The front corners of an indoor driverless vehicle need covers, one left and one right, 60 a year in all. People and trolleys brush past them.

Measure u inward from the flank's finished face, v back from the nose's finished face, and z up from the floor.

- The frame behind is square tube, bent round the corner to an outer radius of 148 mm. Its outer faces lie at u = 2 and v = 2.
- M5 threads in the nose frame: u = 165 and 342, each at z = 70, 170.5 and 271. In the side frame: v = 170, at z = 70 and 271.
- The nose panel begins at u = 367.5. The side skirt begins at v = 190.5. Both are flush with the finished faces.
- The frame spans z = 50 to 291; the deck lies on top.
- One item for both sides is preferred.

The frame lies 2 mm behind the finished faces, so 2 mm sheet brings the cover flush. DC01 rolls easily and paints well.

The blank is laser-cut with its holes, then rolled to 148 mm inside radius, so that it lies on the bent tube. A flat leg of 217 mm runs along the nose, and a short one of 39.5 mm along the flank. They end 0.5 mm from the nose panel and 1 mm from the side skirt.

The threads are symmetrical about z = 170.5: the outer rows are 100.5 mm above and below it. With a height of 241 mm centred on the same line, the cover can be turned over and fits the other side. One blank and one rolling set-up serve all 60.

Eight 5.5 mm holes hold it, six on the nose and two on the flank.

The part in CadQuery (millimetres):

```python
"""Front corner, drawn on the vehicle's right: x = 850 - u, y = 2750 - v, and z = 0 is the cover's mid-height, 170.5 above the floor."""

import cadquery as cq

CLEAR = {3: 3.4, 4: 4.5, 5: 5.5, 6: 6.6, 8: 9, 10: 11, 16: 17.5}
LENGTH, WIDTH, DECK_Z, SKIRT_GAP, CORNER_R = 5500, 1700, 295, 50, 150
DECK_T, SKIRT_T, SEAM, SKIN_SCREW = 4, 2, 1, 5
END_Y, SIDE_X, TOP = LENGTH / 2, WIDTH / 2, DECK_Z - DECK_T
SKIRT_H, SKIRT_Z = TOP - SKIRT_GAP, (TOP + SKIRT_GAP) / 2
SKIRT_SEAMS = (-2420, -560, 1300, 2560)
BAY_X = 483
RAIL = 40
RAIL_ZS = (SKIRT_GAP + RAIL / 2, TOP - RAIL / 2)
CHEEK_T = 5
END_POST_XS = (BAY_X + CHEEK_T + RAIL / 2, 685)
HOOP_SCREW_YS = (2450, 2580)

seam_y = SKIRT_SEAMS[-1]

x, y = SIDE_X - SKIRT_T, END_Y - SKIRT_T
zs = [z - SKIRT_Z for z in RAIL_ZS]

cover = (
    cq.Workplane("XY")
    .moveTo(BAY_X, END_Y)
    .lineTo(SIDE_X - CORNER_R, END_Y)
    .tangentArcPoint((SIDE_X, END_Y - CORNER_R), relative=False)
    .lineTo(SIDE_X, seam_y + SEAM / 2)
    .lineTo(x, seam_y + SEAM / 2)
    .lineTo(x, END_Y - CORNER_R)
    .tangentArcPoint((SIDE_X - CORNER_R, y), relative=False)
    .lineTo(BAY_X, y)
    .close()
    .extrude(SKIRT_H / 2, both=True)
)

end_holes = (
    cq.Workplane("XZ", origin=(0, END_Y, 0))
    .pushPoints([(px, pz) for px in END_POST_XS for pz in (0, *zs)])
    .circle(CLEAR[SKIN_SCREW] / 2)
    .extrude(SKIRT_T)
)
side_holes = (
    cq.Workplane("YZ", origin=(SIDE_X, 0, 0))
    .pushPoints([(py, pz) for py in HOOP_SCREW_YS if py > seam_y for pz in zs])
    .circle(CLEAR[SKIN_SCREW] / 2)
    .extrude(-SKIRT_T)
)

result = cover.cut(end_holes).cut(side_holes)
```
